A shaker tray circles at 1.5 mm radius and would shake the bench. Two identical pieces, stacked on the motor shaft, balance it. Design that piece.

- To balance, on the +y side: 1,020 g mm with an empty tray, 1,310 with four empty plates, 1,470 at full load. The drive hub adds about 130. Aim for the middle case, and stay within a tenth of full load.
- The pair hangs under the hub's flat face, which is 28 mm across and centred at (0, 1.5), held by M3 screws at (±10, 1.5) from the shaft axis. The 8 mm shaft passes through.
- A speed disc is clamped below, its top face 6 mm under the hub's.
- A fixed sensor's fork reaches in to 40 mm from the axis, at the same height.
- Speed is up to 1,200 rpm.
- Quantity: 4,000 a year.

Two pieces share 6 mm of height, so each is a 3 mm plate. The density of steel is what makes the moment fit; mild steel S235 is laser cut flat, with no bends.

The sensor's fork limits the radius to 40 mm, and I take 37 for 3 mm of running clearance. The shape is a half disc on the -y side, joined to a 16 mm radius boss round the shaft for the screws. The pair's moment is 2/3 x (37³ - 16³) x 6 mm x 0.00785 g/mm³ = 1,460 g mm. Less the hub's 130, about 1,330 remains: 2% over the tray with empty plates and 9% under full load. An empty tray is over-balanced by about 310 g mm, or 5 N at 1,200 rpm, which I accept.

Corners are rounded by 2 mm. The 3.4 mm screw holes and an 8.2 mm shaft hole locate the plate closely enough for balance.

The part in OpenSCAD (millimetres):

```openscad
// Counterweight. Two of these, with the half disc on the -y side, balance the loaded tray on the +y side.

$fn = 192;

CLEAR_3 = 3.4;  // M3 screw holes
PLATE = 3;
SHAFT_D = 8;
THROW = 1.5;
HUB_D = 28;
HUB_SCREWS = [[-10, THROW], [10, THROW]];
WEIGHT_R = 37;
FILLET_R = 2;
eps = 0.01;

module hub_holes() {
    circle(SHAFT_D / 2 + 0.1);
    for (p = HUB_SCREWS)
        translate(p) circle(CLEAR_3 / 2);
}

// half disc with its two outer corners rounded
module half_disc() {
    offset(r = FILLET_R) offset(delta = -FILLET_R)
        intersection() {
            circle(WEIGHT_R);
            translate([-WEIGHT_R - eps, -WEIGHT_R - eps])
                square([2 * (WEIGHT_R + eps), WEIGHT_R + eps]);
        }
}

// half disc and boss (2 mm larger in radius than the drive hub), with the inner corners between them filleted
module outline() {
    offset(r = -FILLET_R) offset(delta = FILLET_R)
        union() {
            half_disc();
            circle(HUB_D / 2 + 2);
        }
}

linear_extrude(PLATE)
    difference() {
        outline();
        hub_holes();
    }
```
